On the slow output shaft of a gear unit, this piece keeps a pressed-on gear wheel and a ball bearing apart. Positions are from the middle of the shaft.

- The wheel's hub ends at 7 mm, and the bearing's inner ring begins at 26.5 mm.
- The shaft is 45.01 mm across here. The piece must slide on by hand.
- It may touch only the bearing's inner ring, which is about 55 mm across at its shoulder.
- A bevel wheel of 31.3 mm radius turns alongside on a parallel shaft 59.8 mm away.
- Thrust from the gear teeth reaches 870 N. No torque passes through.
- It runs in oil mist at 39 rpm.
- 5,000 a year are needed.

The neighbours set the length at 19.5 mm and the bore just above the shaft, at 45.1 mm. What remains to choose is the outside. The bevel wheel's tips come within 28.5 mm of this axis, so anything near 57 mm across would touch them. I take 51 mm, which leaves 3 mm of air and stays inside the shoulder of the bearing's inner ring.

The wall is then about 3 mm, with some 445 mm² of section. Under 870 N that is 2 MPa, so plain S235 is enough and needs no hardening. Turning it from tube wastes little metal, and both end faces can be cut square to the bore. All edges have a 0.3 mm chamfer, so that no burr holds the spacer off its seats.

CAD program (build123d, mm):

```python
"""Output spacer. Its z runs along the shaft; z = 0 is the end of the wheel's hub, 7 mm from the middle of the shaft."""

from build123d import *

OUTPUT_BEARING = (45, 75, 16)  # 6009: bore, outside, width
OUTPUT_BEARING_Y = 26.5
OUTPUT_HUB_Y = (-21, 7)
OUTPUT_SPACER_D = 51
UP = (Align.CENTER, Align.CENTER, Align.MIN)


def ring(bore, outside, high, edge=0):
    with BuildPart() as body:
        Cylinder(outside / 2, high, align=UP)
        Cylinder(bore / 2, high, align=UP, mode=Mode.SUBTRACT)
        if edge:
            chamfer(body.edges().filter_by(GeomType.CIRCLE), edge)
    return body.part


OUTPUT_SPACER = (OUTPUT_BEARING[0] + 0.1, OUTPUT_SPACER_D, OUTPUT_BEARING_Y - OUTPUT_HUB_Y[1])  # bore, outside, length

result = ring(*OUTPUT_SPACER, 0.3)
```
